On rare visits, staff put a thermometer into a closed steel tube that dips into a transformer's oil. Between visits a cap must keep rain out of the tube. It is taken off and put back by hand, perhaps with gloves, and tightened with the fingers only.

The tube's upper end stands upright on the cover. It has a flat collar 30 mm across, which is the datum and the cap's seat. Above it rises an M24 x 2 outer thread. Its first 4 mm are a relief, and the tube ends 14 mm above the collar. The tube's bore is 14 mm. No oil or pressure reaches the cap.

It lives outdoors from -25 to +40 °C, in sun and rain. The yearly need is 600.

Rain has to be stopped at the collar, so the cap's rim must land there before anything else touches. The hollow is 19 mm deep and the tube only 14 mm high, which leaves 5 mm free above the tube's end.

The outside is 30 mm, flush with the collar, so no ledge holds water at the joint. The cap is 22 mm high, enough for gloved fingers, and its closed top is 3 mm thick. A 2 mm radius rounds the upper edge.

The M24 x 2 thread runs 15 mm up from the rim. The 4 mm relief above it lets the threading tool run out, and lies beyond the tube's end. The tube's own 10 mm of thread therefore engages fully, in five turns. Outside the thread the wall is 3 mm.

Aluminium 6061 turns easily and does not rust. Left bare, it is protected in the weather by its own oxide film.

CAD program (build123d, mm):

```python
"""Pocket cap."""

from build123d import *

POCKET_COLLAR = 30
POCKET_M = 24
POCKET_PITCH = 2
POCKET_CAP_H, POCKET_CAP_DEEP, POCKET_CAP_R = 22, 19, 2
UNDERCUT_W = {1.5: 2.5, 2: 4}
UNDERCUT_IN = 0.5


def outline(*corners):
    """A closed outline; a third number rounds that corner."""
    with BuildSketch() as sketch:
        with BuildLine():
            Polyline(*[c[:2] for c in corners], close=True)
        make_face()
        for u, v, radius in [c for c in corners if len(c) == 3]:
            fillet(sketch.vertices().sort_by_distance((u, v, 0))[0], radius)
    return sketch.sketch


def turned(*profile):
    with BuildPart() as part:
        revolve(Plane.XZ * outline(*profile), Axis.Z)
    return part.part


def inner_thread(m, pitch, floor, mouth):
    """The corners of a thread in a bore, from the relief at its floor down to its mouth."""
    groove, low = (m + UNDERCUT_IN) / 2, floor - UNDERCUT_W[pitch]
    return (groove, floor), (groove, low), (m / 2, low), (m / 2, mouth)


r = POCKET_COLLAR / 2

result = turned((r, 0), (r, POCKET_CAP_H, POCKET_CAP_R), (0, POCKET_CAP_H), (0, POCKET_CAP_DEEP), *inner_thread(POCKET_M, POCKET_PITCH, POCKET_CAP_DEEP, 0))
```
